- Holds a small geared motor beside a microscope. The motor's lead screw shifts a spring-guided stand.
- Datum: microscope axis x = y = 0, mounting face of the optical block z = 0 (mm).
- Block: arm 12 wide (y = ±6), M2 threads at x = -12 and -20, y = 0.
- Microscope: 8 mm barrel through the plate. Its 14 mm square head begins at z = 5.
- Motor on the outer face, axis at x = 0, y = 12.5: centring boss 7.4 across and 1.5 high, two M2 screws 15 apart along x.
- A coil spring, 9 outside and 7.8 inside, pushes on the inner face around the motor axis.
- The stand's nut varies slightly in place, so the motor must be centred on it at assembly.
- Net load 2.6 N along the motor axis in normal travel.
- Two per product, 5,000 a year.

A flat plate does the whole job: 4 mm 5052-H32 aluminium, laser cut, with its holes drilled and tapped in a jig. It has no bends, so the motor's face stays parallel to the block. At 4 mm it stays 1 mm clear of the microscope's head and gives the M2 motor screws ten turns of thread.

Centring is done by floating the plate. Its fixing holes are 2.6 mm for M2 screws, so it can shift 0.3 mm any way until the lead screw runs true in its nut, and is then tightened. The hole for the barrel is 9 mm, 0.5 mm clear all round, so the plate never touches the microscope as it shifts.

The motor's boss sits in a 7.5 mm hole. That is smaller than the spring's inside, so the spring has a full ring of metal to push on.

The part in CadQuery (millimetres):

```python
"""Motor plate."""

import cadquery as cq

LENS_BORE = 8
MOUNT = 4  # thickness of the wall that carries a motor
MOTOR_HOLES, MOTOR_PILOT = (-7.5, 7.5), 7.5
FLEXURE_Z = 12.5
PLATE_SCREWS = (-12, -20)

result = (
    cq.Workplane("XY")
    .polyline([(-24.5, -7.5), (11.5, -7.5), (11.5, 19.5), (-11.5, 19.5), (-24.5, 4)])
    .close()
    .extrude(MOUNT)
    .edges("|Z")
    .fillet(2)
    .faces(">Z")
    .workplane(origin=(0, 0, 0))
    .pushPoints([(0, 0)])
    .hole(LENS_BORE + 1)
    .pushPoints([(0, FLEXURE_Z)])
    .hole(MOTOR_PILOT)
    .pushPoints([(x, FLEXURE_Z) for x in MOTOR_HOLES])
    .hole(2)
    .pushPoints([(x, 0) for x in PLATE_SCREWS])
    .hole(2.6)
)
```
